We need 80,000 of these contacts a year, four for each three-phase plug. Each links a socket's sleeve to a 1 mm² core with a ferrule; the customer may later fit up to 2.5 mm².

Measured from the plug's mouth along the pin's axis: the sleeve takes a 5 mm round pin whose tip stands at 1 mm. The plug's plastic floor spans 37 to 40 mm and has a 5.2 mm hole. Behind the floor, a plastic barrier with a bore of 9.2 to 9.5 mm surrounds the contact, and its back plate bears at 56 mm. The core comes through that plate on the axis. An M3 x 6 screw clamps it from the side at 52 mm, through a slot in the barrier.

Pushing in and pulling out load each contact with 30 N. The current is a few milliamperes. Sites are damp.

Free-cutting brass C360, turned from bar, gives pin and terminal in one piece, and at 80,000 a year an automatic lathe suits it. Nickel plating protects the contact surface in damp air.

The 5 mm pin runs from 1 to 40 mm, its tip rounded by 1.25 mm to find the sleeve. Behind it a 9 mm barrel fills the space from floor to back plate, so both directions of force have a shoulder. In withdrawal the shoulder bears on about 34 mm² of floor after the 0.3 mm chamfer: 30 / 34 = 0.9 MPa.

A 4 mm bore, 9 mm deep, takes the core with its ferrule. The wall left round it is 2.5 mm, which gives the M3 cross hole five turns of thread. That hole goes through one side only, so the screw presses the core against solid metal.

CAD program (build123d, mm):

```python
"""Phase pin."""

from build123d import *

PIN_D = 5
PIN_TIP_Z = 1
TIP_ROUND = 0.25
FLANGE_Z = 40
BARREL_D, BARREL_Z, BARREL_CHAMFER = 9, 56, 0.3
WIRE_BORE = 4
WIRE_DEPTH = 9
TERMINAL_Z = 52


def rounded(corners):
    """A polygon; a third number rounds that corner."""
    with BuildSketch() as sketch:
        Polygon(*[c[:2] for c in corners], align=None)
        for x, y, radius in (c for c in corners if len(c) == 3):
            fillet(sketch.vertices().sort_by_distance((x, y, 0))[0], radius)
    return sketch.sketch


def turned(*corners):
    """A round body about z from corners (radius, z)."""
    with BuildPart() as part:
        with BuildSketch(Plane.YZ):
            add(rounded(corners))
        revolve(axis=Axis.Z)
    return part.part


d = PIN_D
tip_z = PIN_TIP_Z

with BuildPart() as part:
    add(turned((0, tip_z), (d / 2, tip_z, TIP_ROUND * d), (d / 2, FLANGE_Z), (BARREL_D / 2, FLANGE_Z), (BARREL_D / 2, BARREL_Z),
               (WIRE_BORE / 2, BARREL_Z), (WIRE_BORE / 2, BARREL_Z - WIRE_DEPTH), (0, BARREL_Z - WIRE_DEPTH - 0.3 * WIRE_BORE)))
    chamfer(part.edges().filter_by(GeomType.CIRCLE).group_by(SortBy.RADIUS)[-1], BARREL_CHAMFER)
    with BuildSketch(Plane.YZ):
        with Locations((0, TERMINAL_Z)):
            Circle(1.5)  # M3
    extrude(amount=BARREL_D, mode=Mode.SUBTRACT)

result = part.part
```
